We need a rear guide wall for a blotter whose loose 1.2 kg lid is lowered by hand from above. The user should be able to find this wall first, without aiming carefully, and then let the front follow.

Measure from the wall's bottom centre. It stands on the rear edge of a slab 250 mm wide and 12 mm thick, flush with the slab's underside. Two M3 x 12 countersunk screws at x ±113.5 and 7 mm up enter holes tapped 9 mm deep. The lid's slot here is 253 x 5 mm, and the lid's underside works 29 to 40 mm up. The front wall is 44 mm high. Nothing may rise more than 65 mm above the datum. Splashes of buffer, 4 to 40 °C; 300 a year.

To be found first, this wall has to be taller than the 44 mm front one. I add a tongue 12 mm high, so it tops out at 56 mm, inside the 65 mm allowed. The tongue is 230 mm wide at its root and its ends slope at 70°, down to about 221 mm at the top. That leaves the 253 mm slot some 16 mm clear at either end as it starts. The shoulders at 44 mm, at the full 250 mm width, bring the lid to its final place.

Extruded acrylic of 4 mm, within 5%, is at most 4.2 mm thick and slides in the 5 mm slot. A 1 mm chamfer on both faces eases the entry. The M3 x 12 screws go 8 mm into the slab, short of the end of the 9 mm thread.

The outline is routed from sheet, with 5 mm rounds at the corners and 3 mm at the tongue's roots, and the holes are countersunk from outside.

The model, in build123d:

```python
"""Rear wall."""

from build123d import *

WIDTH = 250
REAR_T = 4
WALL_H, WALL_R = 44, 5
WALL_LEAD_IN = 1  # for the lid's slots
WALL_SCREW_X = 113.5
WALL_SCREW_Z = 7
TONGUE_W, TONGUE_H, TONGUE_ANGLE, TONGUE_ROOT_R = 230, 12, 70, 3
M3_CLEAR = 3.4
M3_SINK = 6.72
WALL_SCREWS = [(-WALL_SCREW_X, WALL_SCREW_Z), (WALL_SCREW_X, WALL_SCREW_Z)]


def rear_wall_outline():
    with BuildSketch() as outline:
        RectangleRounded(WIDTH, WALL_H, WALL_R, align=(Align.CENTER, Align.MIN))
        with Locations((0, WALL_H)):
            Trapezoid(TONGUE_W, TONGUE_H, TONGUE_ANGLE, align=(Align.CENTER, Align.MIN))
        fillet(outline.vertices().group_by(Axis.Y)[-1], WALL_R)
        fillet(outline.vertices().filter_by(lambda v: abs(v.Y - WALL_H) + abs(abs(v.X) - TONGUE_W / 2) < 0.01), TONGUE_ROOT_R)
    return outline.sketch


outline = rear_wall_outline()
thickness = REAR_T

with BuildPart() as plate:
    extrude(outline, thickness)
    chamfer([edge for face in plate.faces().filter_by(Plane.XY) for edge in face.outer_wire().edges()], WALL_LEAD_IN)
    with Locations(Plane.XY.offset(thickness)), Locations(*WALL_SCREWS):
        CounterSinkHole(M3_CLEAR / 2, M3_SINK / 2, counter_sink_angle=90)

result = plate.part
```
